In a 3D scanner, each of two cameras stands on a block that sets its height and direction above a common plate. The scanner measures to hundredths, so a camera that is taken off must return to its place.

Datum: the plate's upper face, below the front of the lens; y runs backward, x across.
- Camera: underside 15.5 mm above the plate, 29 mm wide, y 38 to 82, 150 g. M3 threads at y 47 and 63, x 0. It drops over two 3 mm pins at (8, 43) and (-8, 70), whose 5 mm shanks sit in the block.
- Plate: M4 screws come up at y 38 and 76, x 0. Two 3 mm dowels stand up at (-8, 43) and (8, 70).
- The camera is screwed on from below, before the block goes on the plate.
- 100 a year.

Height and parallel faces matter here, so the block is milled from 6061 flat bar, in two set-ups because it has holes from both sides. It is 15.5 mm high and 26 x 51 mm in plan, narrower than the camera, with R3 corners.

The two pairs of pins lie on opposite diagonals. A diagonal gives each pair a base of 31 mm for holding direction. The holes wouldn't meet on a shared one either: 5 mm deep from each face, with 0.9 mm drill points, they would leave 3.7 mm between them. Holes for the camera's pins are reamed 0.02 mm under size, to grip them; those for the plate's dowels 0.02 mm over, so the block lifts off. That play is too much for hundredths: the block can turn by 0.02 / 31 = 0.0006 rad to either side, which is 0.3 mm at half a metre. The pins bring a camera back only near its place, so the scanner must be calibrated again each time a camera or its block has been off.

This misses the brief, and no finer fit on these pins cures it. A hundredth at half a metre is 0.01 / 500 x 31 = 0.0006 mm at the dowels: less than a reamed hole can be held to, and less than a block repeats when it is pushed against its dowels by hand. Tight holes for the plate's dowels wouldn't help a camera that leaves its block, because it drops over its own pins with play. The lead engineer has to choose: accept a calibration after each removal, which is usual for such scanners and keeps the block as it is, or give up the brief's pins for a seat of balls in grooves on plate, block and camera, whose return would have to be measured first.

The M3 screws go up through 6 mm counterbores, 9.5 mm deep. This leaves 6 mm of metal under each head, and an M3 x 10 reaches 4 mm into the camera. The M4 threads lie in front of and behind them and are 9.5 mm deep, so they don't break through under the camera.

CAD program (CadQuery, mm):

```python
"""Camera block. z = 0 lies on the lens's axis; the upper face of the plate, here called chassis, is at z = -30."""

import cadquery as cq

DOWEL_PRESS = 0.02
DOWEL = 3
DOWEL_PLAY = 0.02
CAMERA_PIN = (8, 3)
CHASSIS_Z = -38
CHASSIS_T = 8
CHASSIS_TOP = CHASSIS_Z + CHASSIS_T
CAMERA = 29
LENS_L = 38
CAMERA_BLOCK_W = 26
CAMERA_DOWEL_X = 8
CAMERA_DOWEL_Y = (43, 70)
PITCH = {2: 0.4, 3: 0.5, 4: 0.7, 5: 0.8, 6: 1, 8: 1.25, 10: 1.5}
CLEAR = {3: 3.4, 4: 4.5, 5: 5.5, 6: 6.6, 8: 9, 10: 11}


def pressed_depth(pin):
    """Of a locating pin: the length of its shank."""
    length, head = pin
    return length - head


def drill(d, depth):
    """A blind hole's cutter, upwards from the origin, with the drill's conical point."""
    r = d / 2
    return (
        cq.Workplane("XZ")
        .polyline([(0, 0), (r, 0), (r, depth), (0, depth + 0.6 * r)])
        .close()
        .revolve(360, (0, 0, 0), (0, 1, 0))
    )


def place(cutter, points, z):
    """The cutter at each of the points, at height z."""
    return (
        cq.Workplane("XY", origin=(0, 0, z))
        .pushPoints(points)
        .eachpoint(lambda loc: cutter.val().moved(loc))
    )


CAMERA_SCREWS, CAMERA_BLOCK_SCREWS = (LENS_L + 9, LENS_L + 25), (38, 76)  # behind the lens's front


def camera_dowels(side):
    """Two on one diagonal hold the camera on its block (1), two on the other the block on the chassis (-1)."""
    return [(side * sign * CAMERA_DOWEL_X, y) for sign, y in zip((1, -1), CAMERA_DOWEL_Y)]


tall = -CAMERA / 2 - CHASSIS_TOP
front, back = CAMERA_BLOCK_SCREWS[0] - 6, CAMERA_BLOCK_SCREWS[1] + 7
camera_screws = [(0, y) for y in CAMERA_SCREWS]
block_screws = [(0, y) for y in CAMERA_BLOCK_SCREWS]
chassis_plane = cq.Workplane("XY", origin=(0, 0, CHASSIS_TOP))

# block, with the camera's screws sunk from below and the M4 threads of its own screws
part = (
    chassis_plane
    .center(0, (front + back) / 2)
    .rect(CAMERA_BLOCK_W, back - front)
    .extrude(tall)
    .edges("|Z")
    .fillet(3)
    .copyWorkplane(chassis_plane)
    .pushPoints(camera_screws)
    .circle(CLEAR[3] / 2)
    .cutBlind(tall)
    .copyWorkplane(chassis_plane)
    .pushPoints(camera_screws)
    .circle(6 / 2)
    .cutBlind(tall - 6)
    .copyWorkplane(chassis_plane)
    .pushPoints(block_screws)
    .circle(4 / 2)
    .cutBlind(9.5)
)
part = part.cut(place(drill(4 - PITCH[4], 9.5 + 3 * PITCH[4]), block_screws, CHASSIS_TOP))

# dowels: a sliding fit on the chassis; reamed under size for the camera, so that the dowel is tight
part = part.cut(place(drill(DOWEL + DOWEL_PLAY, 5), camera_dowels(-1), CHASSIS_TOP))
camera_dowel = drill(DOWEL - DOWEL_PRESS, pressed_depth(CAMERA_PIN)).mirror("XY")
part = part.cut(place(camera_dowel, camera_dowels(1), -CAMERA / 2))

result = part
```
